- A child presses this at the front of a table toy to work a small switch.
- Datum: the push axis, and the plane of the rib ends that stop it from coming out.
- Front wall: a round hole, 14.8 mm at the datum and widening outward; the wall's outer face is 5.4 mm ahead.
- Rib ends: two upright ribs, 7.5 mm each side of the axis, reaching 7.25 mm above it and well below.
- Switch: 6 x 6 mm body, plunger face 1.05 mm ahead of the datum. It clicks after 0.3 mm, bottoms after 0.8, takes 1.6 N to press and springs back.
- The switch's board lies 3.25 mm behind the datum and is slid in from above, after this part.
- Room: 8 mm above the axis; board posts start 10.4 mm to each side.
- Worst push 70 N, which the switch must not take.
- Dry indoor use; 200,000 a year.

The switch can't take 70 N, so the button needs its own stop. Two feet behind the flange reach the board after 0.75 mm, while the switch would bottom at 0.95. They are 1.1 x 6 mm each, so they carry 70 / 13.2 = 5.3 MPa, easy for ABS. The flange is the weak spot: each foot stands 2.3 mm outside the cap, so its 35 N bends a section of 6 x 1.4 mm with 35 x 2.3 = 81 N mm. That makes 81 / (6 x 1.4² / 6) = 41 MPa, about where ABS yields, and a push off centre loads one foot more. Before the button is made, the flange must be thickened at the back to 2 mm between the cap's hollow and each foot, over the foot's 6 mm, which brings this down to 20 MPa. The stem ends 0.15 mm short of the plunger, which puts the click at 0.45 mm.

The cap is 14.5 mm across, 0.15 mm clear all round, and stands 3 mm proud of the wall. Its flange, 20.2 x 15.4 mm, bears on the ribs above and below the axis. A push near the edge then pivots it there and still works the switch.

A notch at the top of the flange, 6.8 mm wide, lets the switch pass as its board slides down. It is injection moulded, hollow with a 1.6 mm wall, and parted at the front of the flange so that the cap draws one way and the feet the other.

The model, in CadQuery:

```python
"""Button. Its axis is z; the front of its flange lies on z = 0."""

import math
import cadquery as cq

DRAFT = 1
RIB_DRAFT = 0.6
WALL = 1.6  # of the hollow cap
RIB = 1.2
PLAY = 0.2
SIDES = (-1, 1)
BUTTON_D = 14.5
BUTTON_Y = -47
BUTTON_DOME = 1.2
BUTTON_BACK, BUTTON_FLANGE, BUTTON_FLANGE_T, BUTTON_FOOT = -38.6, (20.2, 15.4), 1.4, (1.1, 6)
STEM_Y = -39.8
BUTTON_PLAY = 0.15
BUTTON_STROKE = 0.75
TACT_W = 6
TACT_H = 4.3
KEY_Y = STEM_Y + BUTTON_PLAY + TACT_H  # the face of the button board


def tan(a):
    return math.tan(math.radians(a))


def button_notch():
    """At the top of the flange: the switch passes through it as its board is slid in."""
    w, l = TACT_W + 4 * PLAY, BUTTON_D / 2
    height = BUTTON_BACK - STEM_Y + PLAY + BUTTON_FLANGE_T
    less = height * tan(DRAFT)
    return (
        cq.Workplane("XY", origin=(0, BUTTON_D / 2, -BUTTON_FLANGE_T))
        .rect(w, l)
        .workplane(offset=height)
        .rect(w - 2 * less, l - 2 * less)
        .loft(ruled=True)
    )


r, top, stem = BUTTON_D / 2, BUTTON_BACK - BUTTON_Y, BUTTON_BACK - STEM_Y
edge = (r - top * tan(RIB_DRAFT), top - BUTTON_DOME)
dome_r = (edge[0] ** 2 + BUTTON_DOME**2) / (2 * BUTTON_DOME)
dome_a = math.atan2(BUTTON_DOME, edge[0])  # from the axis to the middle of the dome's arc
dome_mid = (dome_r * math.sin(dome_a), top - dome_r * (1 - math.cos(dome_a)))

cap = (
    cq.Workplane("XZ")
    .moveTo(*edge)
    .lineTo(r, 0)
    .lineTo(r - WALL, 0)
    .lineTo(r - WALL - 0.1, edge[1] - RIB)
    .lineTo(1.5, top - WALL)
    .lineTo(1.3, stem)
    .lineTo(0, stem)
    .lineTo(0, top)
    .threePointArc(dome_mid, edge)
    .close()
    .revolve(360, (0, 0, 0), (0, 1, 0))
    .edges(cq.selectors.BoxSelector((-r, -r, edge[1] - 0.1), (r, r, edge[1] + 0.1), boundingbox=True))
    .fillet(1)
)

# the flange bears above and below, so that the button can't tip and wedge
flange = (
    cq.Workplane("XY")
    .rect(*BUTTON_FLANGE)
    .extrude(-BUTTON_FLANGE_T)
    .edges("|Z")
    .fillet(1.5)
    .faces(">Z")
    .workplane(origin=(0, 0, 0))
    .hole(2 * (r - WALL))
)

# feet that take a hard push to the board's posts, past the switch
feet = (
    cq.Workplane("XY")
    .pushPoints([(s * (BUTTON_FLANGE[0] - BUTTON_FOOT[0]) / 2, 0) for s in SIDES])
    .rect(*BUTTON_FOOT)
    .extrude(BUTTON_BACK + BUTTON_STROKE - KEY_Y)
)

result = cap.union(flange).union(feet).cut(button_notch())
```
